People carry this robotic mower by its tail, and your part gives four fingers a hold there. Measure from the ground under the middle of the drive axle. A fixed shelf juts from the body: its underside is 177 mm up, it runs from 103 to 124 mm behind the axle, and it is 104 mm wide. Two upright 4.6 mm holes pass through it, 40 mm either side of centre and 112 mm behind the axle, with 9.5 mm of material to clamp above that face. The body's tail wall stands 102 mm behind the axle at the shelf and 100 mm at a height of 112 mm. A moving cover passes 180 mm up, so stay below 179 mm. The mower weighs 10.9 kg; allow twice that for a snatched lift, 214 N. It lives outdoors and must not hold water. We need 20,000 a year.

As the tail leaves the ground the load points up, and the shelf lies above, so I make a pocket that is open below. Fingers push on its 3.5 mm ceiling, which bears on the shelf, and the screws carry little. Once the whole mower hangs from its tail, the nose swings down and the fingers pull the back wall rearward. With the 214 N about 30 mm below the shelf's underside, the handle tips about the shelf's rear edge, 124 - 112 = 12 mm behind the screws, which then carry 214 x 30 / 12 = 535 N, or 268 N each. Some 12 mm of full thread at a cautious 20 MPa in shear holds pi x 4.2 x 12 x 20 = 3,200 N. The back wall, taken as a strip 70 mm wide that only the ceiling holds, sees 6 x 214 x 26.5 / (70 x 3.5 x 3.5) = 40 MPa, and PP-GF30 bears about 70 MPa. Both hold. Rain can't collect in it.

It is injection moulded in PP-GF30, which is stiff and takes up hardly any water. The mouth, at a height of 112 mm, is 32 mm deep inside, and the ceiling 24 mm, so the core draws out downward. The front wall follows the body's tail with about 0.6 mm of gap.

Two bosses hang from the ceiling with blind holes 17 mm deep. A 4.2 x 25 mm thread-forming screw reaches 25 - 9.5 = 15.5 mm into them. About 70 mm stays free between the bosses for fingertips. A ledge 94 mm wide and 3 mm thick runs along the top of the back wall, and a slide forms it.

CAD program (CadQuery, mm):

```python
"""Handle. A grip pocket on the tail, open below; its top bears on the tub's shelf."""

import math
import cadquery as cq

DRAFT = 1
WALL = 3.5
BOSS = 9
PILOT = 3.3


def lean(height, degrees=DRAFT):
    return abs(height) * math.tan(math.radians(degrees))


def symmetric(half):
    """The corners of a whole outline from those of its +x half, listed toward +y."""
    return half + [(-x, *rest) for x, *rest in half[::-1]]


def outline(corners, z=0, grow=0):
    """A closed line through convex corners (x, y, radius), listed anticlockwise, grown outward."""
    points, stops, edges = [cq.Vector(x, y, z) for x, y, _ in corners], [], []
    for k, (corner, p) in enumerate(zip(corners, points)):
        a = (p - points[k - 1]).normalized()
        b = (points[(k + 1) % len(points)] - p).normalized()
        turn = math.atan2(a.cross(b).z, a.dot(b))
        out = cq.Vector((a + b).y, -(a + b).x, 0).normalized()
        p = p + out * (grow / math.cos(turn / 2))
        radius = max(corner[2] + grow, 0.3)
        reach, crown = radius * math.tan(turn / 2), radius / math.cos(turn / 2) - radius
        stops.append((p - a * reach, p - out * crown, p + b * reach))
    for stop, after in zip(stops, stops[1:] + stops[:1]):
        edges.append(cq.Edge.makeThreePointArc(*stop))
        edges.append(cq.Edge.makeLine(stop[2], after[0]))
    return cq.Wire.assembleEdges(edges)


def lofted(*wires):
    return cq.Workplane(obj=cq.Solid.makeLoft(list(wires), True))


def boss(x, y, root, tip, d=BOSS, draft=DRAFT):
    """A drafted round, d across at its tip."""
    return cq.Workplane(
        obj=cq.Solid.makeCone(d / 2, d / 2 + lean(root - tip, draft), root - tip, cq.Vector(x, y, tip))
    )


def pilot(x, y, mouth, floor):
    """A deep hole for a thread-forming screw: it narrows from its mouth."""
    return boss(x, y, mouth, floor, PILOT + 0.1 - 2 * lean(floor - mouth, 0.6), 0.6)


FLANGE_Z = 177
HANDLE_SCREWS = [(40, 112), (-40, 112)]
HANDLE_Z = (112, FLANGE_Z)
HANDLE_FOOT = symmetric([(75, 100.8, 2), (57, 140, 10)])
HANDLE_HEAD = symmetric([(67, 102.5, 2), (54, 133, 10)])


def handle_blank():
    low, high = HANDLE_Z
    handle = lofted(outline(HANDLE_FOOT, low), outline(HANDLE_HEAD, high)).cut(
        lofted(outline(HANDLE_FOOT, low, -WALL), outline(HANDLE_HEAD, high - WALL, 0.1 - WALL))
    )
    for x, y in HANDLE_SCREWS:
        handle = handle.union(boss(x, y, high - 1, high - 20)).cut(pilot(x, y, high, high - 17))
    return handle


handle_ledge = (
    cq.Workplane("XY", origin=(0, 133.5, FLANGE_Z - 3))
    .box(94, 6, 3, centered=(True, True, False))
    .edges("|Z")
    .fillet(2)
)

result = handle_blank().union(handle_ledge)
```
